A kitchen faucet's hose elbow has to be pointed left or right on site and then locked, and this piece joins it to the coupling below. With the coupling's top face as zero, there is a 15 mm socket 9.5 mm deep below it and an M24x1 outside thread round it, 8 mm high; the nut for that thread has an 18.2 mm hole and is 10.9 mm deep inside, and the elbow is a 15 mm tube of 11 mm bore with 8 mm of M15x1 thread, whose end comes 8.5 mm above the face. It carries water at 8.6 bar and 82 °C and up to 15 N·m of bending when someone tugs the hose, and we need 3,000 a year.

To turn freely and then lock, the tail seals on its side and clamps on its face. A 14.94 mm pilot, 8.5 mm long, enters the socket with one O-ring in a 12.6 mm groove, so the seal doesn't depend on the angle or on how hard the nut is pulled.

Above it is a flange 22 mm across and 3.4 mm thick. With 8 mm of thread below the face and 10.9 mm inside the nut, that thickness leaves the nut 0.5 mm short of the coupling's shoulder, so it always clamps the flange.

The 18 mm shank passes through the nut. The elbow screws 8 mm into it and is tightened on the hole's floor at 25 N·m, with anaerobic sealant in the thread to keep the water in. An undercut behind the thread lets the tube reach that floor and leaves 1.4 mm of wall, where 15 N·m gives about 53 MPa. The water bore is 9 mm. Turned from lead-free brass bar (C69300), since the faucet's water is also drunk, and chromed.

The part in FreeCAD (millimetres):

```python
"""Elbow tail. The nut, at 30 N m, clamps its flange on the coupling; an O-ring on its pilot seals.
z = 0 is the tightened nut's lower face, 7.5 mm below the coupling's top face."""

import FreeCAD as App
import Part
from FreeCAD import Vector

M15_D, M15_PITCH = 15, 1
GLAND = 1.2
GROOVE = 2
PLAY = 0.06  # off every shaft that runs
WATER_D = 9
SWIVEL_THREAD = 8
NUT_FLOOR = 10.9
SPOUT_D = 18
SNAP_D = 22
UNION_GAP, PILOT_D, PILOT_L, PILOT_RING = 0.5, 15, 8.5, 2.5  # the elbow tail's pilot in the coupling
TUBE_IN = 8
COLLAR_H = 24


def edges_at(shape, z):
    """The circular edges that lie at height z."""
    return [e for e in shape.Edges if abs(e.CenterOfMass.z - z) < 1e-4]


seat = SWIVEL_THREAD - UNION_GAP
bottom = seat - PILOT_L

groove_base = Vector(0, 0, PILOT_RING - GROOVE / 2)
groove = Part.makeCylinder(PILOT_D / 2 + 5, GROOVE, groove_base).cut(
    Part.makeCylinder(PILOT_D / 2 - GLAND, GROOVE, groove_base)
)

# An inside thread with an undercut, so that what is screwed in is tightened against the floor.
thread = Part.makeCylinder(M15_D / 2, TUBE_IN, Vector(0, 0, COLLAR_H - TUBE_IN))
undercut = Part.makeCylinder((M15_D + 0.2) / 2, 1.5 * M15_PITCH, Vector(0, 0, COLLAR_H - TUBE_IN))

pilot = Part.makeCylinder((PILOT_D - PLAY) / 2, PILOT_L, Vector(0, 0, bottom))
pilot = pilot.makeChamfer(0.5, edges_at(pilot, bottom)).cut(groove)

flange = Part.makeCylinder(SNAP_D / 2, NUT_FLOOR - seat, Vector(0, 0, seat))

spout = Part.makeCylinder(SPOUT_D / 2, COLLAR_H - NUT_FLOOR, Vector(0, 0, NUT_FLOOR))
spout = spout.cut(thread)  # the elbow is tightened to 25 N m
spout = spout.makeChamfer(0.3, edges_at(spout, COLLAR_H)).cut(undercut)

water = Part.makeCylinder(WATER_D / 2, COLLAR_H - bottom, Vector(0, 0, bottom))

piece = pilot.multiFuse([flange, spout]).cut(water).removeSplitter()

result = piece
Part.show(result)
```
